When a robot has run into its base stop, a fitter lifts the bent stop pin out through a hand hole in the turret's flat ledge. The rest of the time that hole has to be shut against weld spatter and dust.

Measure from the hole's centre. The hole is a slot with round ends, 96 long and 46 wide, in an iron wall 10 thick. M5 threads go through the wall at 55 each way along the slot's length. Toward the robot's middle, the boss of a lifting eye begins 30 from the slot's long axis. A clip's pad begins 68 from the centre at one end. On the outer side, the ledge is the top of a drum of about 191 radius whose axis lies 155 from the slot's centre.

Nobody stands on it. 300 are needed each year.

This is a lid over a slot, so it takes the slot's shape: a 2 mm DC01 blank with round ends, 124 x 56 mm, laser-cut, tumbled and powder-coated.

It laps over the hole by 5 mm along the sides, which is enough for a bead of sealant. Half its width is 28 mm, so it passes the lifting eye's boss with 2 mm to spare. A rectangle of the same size would stick out past the drum's edge at its outer corners; the round ends stay about 4 mm inside.

At the ends the lap is 14 mm, because the two screws sit there. Their 5.5 mm holes leave 4 mm of sheet to the tip. Two screws are enough for a plate that carries no load, and they make the hole quick to open.

The part in CadQuery (millimetres):

```python
"""Stop cover. The origin is on the drum's axis, level with the ledge's top; the hole's centre is at y = 155, and its length runs along x."""

import cadquery as cq

CLEAR = {3: 3.4, 4: 4.5, 5: 5.5, 6: 6.6, 8: 9, 10: 11, 12: 13.5, 16: 18}
STOP_R = 155
STOP_COVER = (124, 56)
STOP_COVER_T = 2
STOP_COVER_SPOTS = [(-55, STOP_R), (55, STOP_R)]

result = (
    cq.Workplane("XY")
    .pushPoints([(0, STOP_R)])
    .slot2D(*STOP_COVER)
    .pushPoints(STOP_COVER_SPOTS)
    .circle(CLEAR[5] / 2)
    .extrude(STOP_COVER_T)
)
```
